This lever lifts a wearer's left arm: a cord pulls its upright tail, and an arm bar hangs from its lower end.

Positions are forward, up and outward from the lift axis at the inner face.

- Lift pin: 8 mm, fast in the lever, its head 16 mm out.
- Stop pin: 8 mm, 13.3 behind, 0.5 below, 11.5 deep from inside.
- Cord stud: 6 mm foot, 3.5 forward, 11.5 below, shoulder 12 out.
- M5 screw up the tail: 6 behind, 8.25 out, in a 7 mm bush at 62 to 66 up. Its crank folds down behind the tail: 7.5 mm grip, 22.5 behind, reaching down to 36 up.
- Its carriage: 13 wide, 9.3 thick, filling 7 to 61 up over its travel. A 10 mm boss comes out through the outer face, up to 45.
- Cover under the carriage: 2 mm, four M3 screws.
- Side hinge: 8 mm bushes at 8.4 forward, 21.2 below, 6 out, in a 17.2 mm fork. The arm line points 53° below forward.
- Loads: cord 440 N; 8 N m at the hinge; up to 45 N m about the lift axis when the lever is let go at the top setting and strikes its stop.
- Four force marks.
- 400 a year, outdoors.

Three jobs meet in one piece: a pin seat, a slideway and a hinge. I mill it from one block of 7075-T6, 16 mm thick, so that they stay true to each other.

The tail is 66 mm long. From inside it has a way 13.2 mm wide, with a recess 3.5 mm deep for the cover. A window 10.3 mm wide opens the outer face for the boss and ends at 51 mm, above its highest place. The end wall is 4 mm thick and holds the screw's bush.

At the lower end the lever narrows to a tongue, 15 mm wide and 12 mm thick. With a 1 mm bush flange on each side it fills the fork with 0.2 mm of play. At the 8 mm bore, 4 mm of its thickness is left: 8 N m over 4 x 15² / 6 = 150 mm³ is 53 MPa. A lever that is let go is worse, as most of the weight it has to stop hangs beyond the hinge: taken as all at the cuff, at most 198 mm from the lift axis and 176 mm from the hinge, it puts 45 x 176 / 198 = 40 N m on the tongue. That is 267 MPa. 6061-T6 yields at 276 MPa and would leave only 3% to spare, too little for a strike, so the block is 7075-T6, which yields at about 500 MPa, 1.9 times the strike's stress. It stands the weather less well than 6061-T6, so the lever is anodised.

The cord stud gets a reamed hole with a 9 mm spot face, so that its shoulder sits square. The outer edges are rounded by 2 mm, and the four marks are engraved beside the window.

CAD program (CadQuery, mm):

```python
"""Left lever. The right one is drawn with y up and then mirrored, so in the result x is forward, y down and z outward."""

from math import atan2, cos, degrees, radians, sin, tan
import cadquery as cq

FRAME_Y = 170  # from the wearer's middle to each frame
PIVOT = (-92, 485)  # lift axis
TIP_SLOPE = 39
ARM_KINK = 37  # between the lever's tail and the arm bar
LIFT = (-20, 150)  # the arm's swing about the lift axis, between its stops
TAP_DRILL = {3: 2.5, 4: 3.3, 5: 4.2, 6: 5, 8: 7}
PITCH = {3: 0.5, 4: 0.7, 5: 0.8, 6: 1, 8: 1}
LEAF_END = (-135.5, 553)  # this and the next four place the hanger, which carries the lever and the groove that its stop pin runs in
TIP_L = 52
SWIVEL_AT = (49, -8)  # as near to the cord's line as the lever's tail allows
KNUCKLE_R = 7
HANGER_KINK = 21  # under the swivel axis
LIFT_PIN_D = 8
LIFT_STOP_R = 13.3
LIFT_STOP_D = 8
LIFT_STOP_SEAT, LIFT_STOP_DEEP = 7.97, 11.5
GROOVE_W = 10.6
GROOVE_END = 36
LEAD_IN = 0.3
LEVER_T, TAIL_L, LEVER_EDGE = 16, 66, 2
TAIL_FRONT, TAIL_HEEL = 8, -22
TAIL_REAR = [(-17, 38, 8.5), (-19.5, 32, 8)]  # above this step the folded crank lies against it
SCREW_X, SCREW_Z = -6, 8.25  # axis of the lead screw
ARM_W, ARM_DROP = 35, -6
WEDGE_U, SHOULDER_U, HINGE_U = 6, 15.5, 22
TONGUE_W, TONGUE_R = 15, 6  # the hinge's bore leaves 4 mm of its thickness, so the block is 7075-T6
HINGE_BUSH_D = 8
SMALL_BUSH_D = 7
ANCHOR_RANGE = (6, 34)
CORD_STOP = (3.5, -11.5)  # the cord of a lowered arm lies against this stud, and so never goes over centre
CORD_STOP_Z = (12, 27, 28.5)
CORD_STOP_FOOT = 6
CORD_STOP_FACE = 9
WAY_W, WAY_Z, WAY_Y = 13.2, (3.5, 13), (6.8, 62)  # the carriage's way
COVER_Y = (6.8, 61.5)
COVER_THREAD = 7.5
COVER_SCREWS = [(SCREW_X + x, y) for x, y in ((-10, 12), (-10, 29), (10, 13), (10, 55))]
BOSS_D = 10
WINDOW_END, WINDOW_EDGE, CHANNEL = 51.2, 0.8, (-12.5, -5.5, -10)  # the window's upper end and chamfer; the sides and the end of the sunk strip below it
LEVER_SEAM_U, LEVER_SEAM_V, LEVER_SEAM_W, LEVER_SEAM_Z = 8, (-13, 11), 1.5, 14.2
LEVER_SPOT, LEVER_SPOT_D = (7, 3), 2.5


def polar(r, angle):
    return r * cos(radians(angle)), r * sin(radians(angle))


def spot(place, x=0, y=0, z=0):
    return cq.Vector(*(place * cq.Location((x, y, z))).toTuple()[0])


def outline(*corners, plane="XY"):
    """A closed wire; a corner is (x, y) or (x, y, radius)."""
    points = [cq.Vector(c[0], c[1], 0) for c in corners]
    wire, last = cq.Workplane(plane), None
    for k, (corner, point) in enumerate(zip(corners, points)):
        back = (points[k - 1] - point).normalized()
        ahead = (points[(k + 1) % len(points)] - point).normalized()
        radius, half = corner[2] if len(corner) > 2 else 0, back.getAngle(ahead) / 2
        start, end = point + back * (radius / tan(half)), point + ahead * (radius / tan(half))
        if last is None:
            wire = wire.moveTo(start.x, start.y)
        elif (start - last).Length > 1e-6:
            wire = wire.lineTo(start.x, start.y)
        if radius:
            crown = point + (back + ahead).normalized() * (radius / sin(half) - radius)
            wire = wire.threePointArc((crown.x, crown.y), (end.x, end.y))
        last = end
    return wire.close()


def turned(*profile):
    """A piece turned about z from its half section (r, z)."""
    return cq.Workplane("XZ").polyline(profile).close().revolve(360, (0, 0, 0), (0, 1, 0))


def blind(d, depth, drill=None, run_on=None):
    """A tapped or reamed hole up from z = 0, with the room and the point that its drill leaves."""
    r = (drill or TAP_DRILL[d]) / 2
    floor = depth + (2 * PITCH[d] if run_on is None else run_on)
    return turned((0, 0), (d / 2, 0), (d / 2, depth), (r, depth), (r, floor), (0, floor + 0.6 * r))


FRAME_PLACE = cq.Location((0, -FRAME_Y, 0))
TIP_PLACE = (
    FRAME_PLACE
    * cq.Location((LEAF_END[0], 0, LEAF_END[1]), (0, 1, 0), -TIP_SLOPE)
    * cq.Location((TIP_L / 2, 0, 0), (0, 0, 1), -90)
)
HANGER_PLACE = TIP_PLACE * cq.Location((SWIVEL_AT[0], 0, SWIVEL_AT[1]))
KINK = spot(HANGER_PLACE, KNUCKLE_R, 0, -HANGER_KINK)
ARM = cq.Location((0, 0, 0), (0, 0, 1), ARM_KINK - 90) * cq.Location((0, ARM_DROP, 0))  # the arm's middle line, in the lever
STOP_LOW = GROOVE_END - degrees((GROOVE_W - LIFT_STOP_D) / 2 / LIFT_STOP_R)  # where the stop pin meets the groove's bare end
LIFT_STOP = polar(LIFT_STOP_R, degrees(atan2(KINK.z - PIVOT[1], KINK.x - PIVOT[0])) + STOP_LOW + ARM_KINK - LIFT[0])


def lever_outline():
    def on_arm(u, v, radius=0):
        point = spot(ARM, u, v)
        return point.x, point.y, radius

    def meeting(x, v, radius):
        return x, (v + ARM_DROP) / sin(radians(ARM_KINK)) - x / tan(radians(ARM_KINK)), radius

    end = HINGE_U + TONGUE_R
    relief = 2.1  # beside the tongue, for the cutter
    fork = [
        (SHOULDER_U, ARM_W / 2, 0),
        (SHOULDER_U, TONGUE_W / 2 + 2 * relief, 0),
        (SHOULDER_U - relief, TONGUE_W / 2 + 2 * relief, relief),
        (SHOULDER_U - relief, TONGUE_W / 2, relief),
        (end, TONGUE_W / 2, 0),
    ]
    return outline(
        (TAIL_FRONT, TAIL_L, 3),
        (TAIL_REAR[0][0], TAIL_L, 3),
        *TAIL_REAR,
        meeting(TAIL_HEEL, -ARM_W / 2, 14),
        *[on_arm(u, -v, r) for u, v, r in fork],
        *[on_arm(*corner) for corner in fork[::-1]],
        meeting(TAIL_FRONT, ARM_W / 2, 12),
    )


def lever_nose():
    """What is left of the lever's arm, seen along the side hinge: (u, z)."""
    end, top = HINGE_U + TONGUE_R, 2 * TONGUE_R
    return outline(
        (-80, 0),
        (end, 0, TONGUE_R),
        (end, top, TONGUE_R),
        (SHOULDER_U, top, 8),
        (WEDGE_U, LEVER_T),
        (-80, LEVER_T),
        plane="XZ",
    )


def up_tail(y0, y1, width, radius, end_radius=None):
    x0, x1 = SCREW_X - width / 2, SCREW_X + width / 2
    end_radius = end_radius or radius
    return outline((x0, y0, radius), (x1, y0, radius), (x1, y1, end_radius), (x0, y1, end_radius))


def carriage_way():
    return up_tail(*WAY_Y, WAY_W, 4.2, 2.2)


def cover_seat():
    return up_tail(COVER_Y[0] - 0.5, TAIL_L + 6, 50, 4.2)


def lever_window():
    return up_tail(WAY_Y[0] - 0.5, WINDOW_END, BOSS_D + 0.3, 2.7)


def lever_channel():
    rear, front, end = CHANNEL
    return outline(*[(x, y, 2.7) for x, y in ((rear, end), (front, end), (front, WAY_Y[0] + 6), (rear, WAY_Y[0] + 6))])


TICKS = [(SCREW_X + 9, ANCHOR_RANGE[1] - k * (ANCHOR_RANGE[1] - ANCHOR_RANGE[0]) / 4) for k in range(4)]  # 5 to 2 kg
TICK_L, ENGRAVE_W, ENGRAVE_DEEP = 3, 1, 0.4


def make_right_lever():
    nose = lever_nose().moveTo(HINGE_U, TONGUE_R).circle(HINGE_BUSH_D / 2).extrude(100, both=True)
    lever = (
        lever_outline()
        .extrude(LEVER_T)
        .faces(">Z")
        .edges()
        .fillet(LEVER_EDGE)
        .intersect(nose.val().moved(ARM))
        .cut(cover_seat().extrude(WAY_Z[0]))
        .cut(carriage_way().extrude(WAY_Z[1]))
        .cut(lever_window().extrude(LEVER_T))
    )
    window_rim = lever.faces(">Z").val().innerWires()[0]
    lever = lever.newObject(window_rim.Edges()).chamfer(WINDOW_EDGE)

    lever = lever.cut(cq.Workplane("XY").circle(LIFT_PIN_D / 2).extrude(LEVER_T))
    lift_stop = blind(LIFT_STOP_SEAT, LIFT_STOP_DEEP, LIFT_STOP_D - 0.2, 1)
    lever = lever.cut(lift_stop.translate((*LIFT_STOP, 0)))

    foot, face, seat = CORD_STOP_FOOT / 2, CORD_STOP_FACE / 2, CORD_STOP_Z[0]
    cord_stop = turned(
        (0, 0),
        (foot, 0),  # H7
        (foot, seat - LEAD_IN),
        (foot + LEAD_IN, seat),
        (face, seat),
        (face, seat + LEVER_T),
        (0, seat + LEVER_T),
    )
    lever = lever.cut(cord_stop.translate((*CORD_STOP, 0)))

    for x, y in COVER_SCREWS:
        lever = lever.cut(blind(3, COVER_THREAD).translate((x, y, WAY_Z[0])))

    screw_bush = (
        cq.Workplane("XZ", origin=(SCREW_X, TAIL_L, SCREW_Z))
        .circle(SMALL_BUSH_D / 2)
        .extrude(TAIL_L - WAY_Y[1] + 1)
    )
    lever = lever.cut(screw_bush)

    top = cq.Workplane("XY", origin=(0, 0, LEVER_T))
    ticks = top.pushPoints(TICKS).slot2D(TICK_L + ENGRAVE_W, ENGRAVE_W).extrude(-ENGRAVE_DEEP)
    dot = cq.Workplane("XY", origin=(*LEVER_SPOT, LEVER_T)).circle(LEVER_SPOT_D / 2).extrude(-ENGRAVE_DEEP)
    channel = lever_channel().extrude(ENGRAVE_DEEP).translate((0, 0, LEVER_T - ENGRAVE_DEEP))
    lever = lever.cut(ticks).cut(dot).cut(channel)

    seam = (
        cq.Workplane("XY", origin=(LEVER_SEAM_U, sum(LEVER_SEAM_V) / 2, LEVER_SEAM_Z))
        .slot2D(LEVER_SEAM_V[1] - LEVER_SEAM_V[0] + LEVER_SEAM_W, LEVER_SEAM_W, 90)
        .extrude(LEVER_T)
    )
    return lever.cut(seam.val().moved(ARM))


piece = make_right_lever()

result = piece.mirror("XZ")
```
